This is the fixed half of a cross slide that moves a laser head of under 18 kg ±100 mm; 20 a year. It stands on a base plate of 180 × 240 mm; zero is the middle of that plate's top, y along the travel. M6 screws come up through the plate at x ±30, y −40 and 50, and it has a 9 mm drain hole at x 0, y −40. A lead screw runs along y, 35 mm up. Its nut is 24 mm square in plan with 5 mm chamfers on the corners, reaches 11 mm below the axis, hangs from the moving plate and is at y 55 in mid-travel. The screw's thrust plate bolts on at y 174 with two M6 screws, x ±26. The moving plate, 182 mm long, rides on two gibs 12.5 mm high with 60° flanks, whose lower edges are 66 mm apart. A pivot's tip stands 0.3 mm below that plate, at mid-width, and is at y 0 in mid-travel. A scale pointer takes M3 screws at x 77, y 28 and 40. A clamping stud's end comes 2 mm into the foot at y 100. Rain gets in.

Dovetail, screw channel and end face must be parallel or square to one another, so they are milled from one 6061 plate in one set-up. Black anodising protects it.

The body is 172 × 130 mm and 49 high, with a 90 mm wide tail out to y 174 for the thrust plate. The dovetail on top is 66 mm at its root and 12 high, so the moving plate clears it by 0.5 mm and rests on the gibs.

A 28 mm channel gives the nut 2 mm each side. Its closed end at y −57 stops the nut at −100 mm. A shallow notch along the crest gives the pivot's tip 2.2 mm of room where it passes that closed end. The floor is 21 mm up, 3 mm under the nut, with two drains.

Two 22 mm bores take out about 0.27 kg, and a shallow pocket in the foot clears the stud.

The model, in FreeCAD:

```python
"""Slide bed."""

import math
import FreeCAD as App
import Part
from FreeCAD import Vector

UP = Vector(0, 0, 1)
DOWN = Vector(0, 0, -1)
BACK = Vector(0, 1, 0)
FRONT = Vector(0, -1, 0)
SIDES = (-1, 1)
PITCH = {2.5: 0.45, 3: 0.5, 4: 0.7, 5: 0.8, 6: 1, 8: 1.25, 10: 1.5}
POINT = 0.3  # height of a drill's point over its diameter
DRAIN_D = 6
SADDLE_Y = 100
BED, BED_TAIL, BED_SCREWS, BED_BORES = (172, 130, 49), (90, 174), [(x, y) for x in (-30, 30) for y in (-40, 50)], (22, 60, 33)
DOVETAIL, DOVETAIL_ANGLE = (66, 12), 60  # root width, height
DOVETAIL_LEAN = 1 / math.tan(math.radians(DOVETAIL_ANGLE))
SLIDE_TRAVEL = 100
SCREW_Z = 35
CHANNEL = (28, 21, 7)
CHANNEL_DRAINS = [(0, -40), (0, 150)]
CHANNEL_NOTCH = (12.7, 2)  # width, depth: more room under the pivot's tip, where that passes over the channel's closed end
NUT_W = 24
NUT_Y = 55
THRUST_SCREW = 26
POINTER_X = 70
POINTER_Y = 34


def holes(part, d, depth, way, spots, point=False):
    """Holes from each spot along way; a blind one ends in the drill's point."""
    for spot in spots:
        start = Vector(*spot)
        drill = Part.makeCylinder(d / 2, depth, start, way)
        if point:
            drill = drill.fuse(Part.makeCone(d / 2, 0, POINT * d, start + way * depth, way))
        part = part.cut(drill)
    return part


def tapped(part, m, depth, way, spots):
    """Blind threads, drilled three pitches deeper."""
    part = holes(part, round(m - PITCH[m] + 0.01, 1), depth + 3 * PITCH[m], way, spots, point=True)
    return holes(part, m, depth, way, spots)


PEDESTAL_SPOTS = [(0, s * SADDLE_Y) for s in SIDES]
POINTER_SPOTS = [(POINTER_X + 7, POINTER_Y + s * 6) for s in SIDES]

width, length, height = BED
root, rise = DOVETAIL[0] / 2, DOVETAIL[1]
crest, stop = root + rise * DOVETAIL_LEAN, NUT_Y - NUT_W / 2 - SLIDE_TRAVEL

bed = Part.makeBox(width, length, height, Vector(-width / 2, -length / 2, 0))
tail = Part.makeBox(BED_TAIL[0], BED_TAIL[1], height, Vector(-BED_TAIL[0] / 2, 0, 0))
bed = bed.fuse(tail).removeSplitter()
corners = [e for e in bed.Edges
           if abs(abs(e.CenterOfMass.x) - BED_TAIL[0] / 2) < 0.1 and abs(e.CenterOfMass.y - length / 2) < 0.1]
bed = bed.makeFillet(10, corners)

profile = [(-root, 0), (root, 0), (crest - DOVETAIL_LEAN, rise - 1), (crest - DOVETAIL_LEAN, rise), (DOVETAIL_LEAN - crest, rise), (DOVETAIL_LEAN - crest, rise - 1)]
points = [Vector(x, -length / 2, height + z) for x, z in profile]
dovetail = Part.Face(Part.makePolygon(points + points[:1])).extrude(Vector(0, length / 2 + BED_TAIL[1], 0))
bed = bed.fuse(dovetail).removeSplitter()

# its closed end stops the nut
channel = Part.makeBox(CHANNEL[0], 2 * BED_TAIL[1], height, Vector(-CHANNEL[0] / 2, stop, CHANNEL[1]))
channel = channel.makeFillet(CHANNEL[2], [e for e in channel.Edges if e.BoundBox.ZLength > 1])
bed = bed.cut(channel)
notch = Part.makeBox(CHANNEL_NOTCH[0], length, CHANNEL_NOTCH[1],
                     Vector(-CHANNEL_NOTCH[0] / 2, -length / 2, height + rise - CHANNEL_NOTCH[1]))
bed = bed.cut(notch)

bed = holes(bed, BED_BORES[0], length + 10, BACK, [(s * BED_BORES[1], -length / 2, BED_BORES[2]) for s in SIDES])
bed = tapped(bed, 6, 14, UP, [(*p, 0) for p in BED_SCREWS])
bed = holes(bed, DRAIN_D, CHANNEL[1], UP, [(*p, 0) for p in CHANNEL_DRAINS])
bed = holes(bed, 12, 3, UP, [(*PEDESTAL_SPOTS[1], 0)], point=True)  # room for the clamping stud's end
bed = tapped(bed, 6, 14, FRONT, [(s * THRUST_SCREW, BED_TAIL[1], SCREW_Z) for s in SIDES])
bed = tapped(bed, 3, 7, DOWN, [(*p, height) for p in POINTER_SPOTS])

result = bed.removeSplitter()
Part.show(result)
```
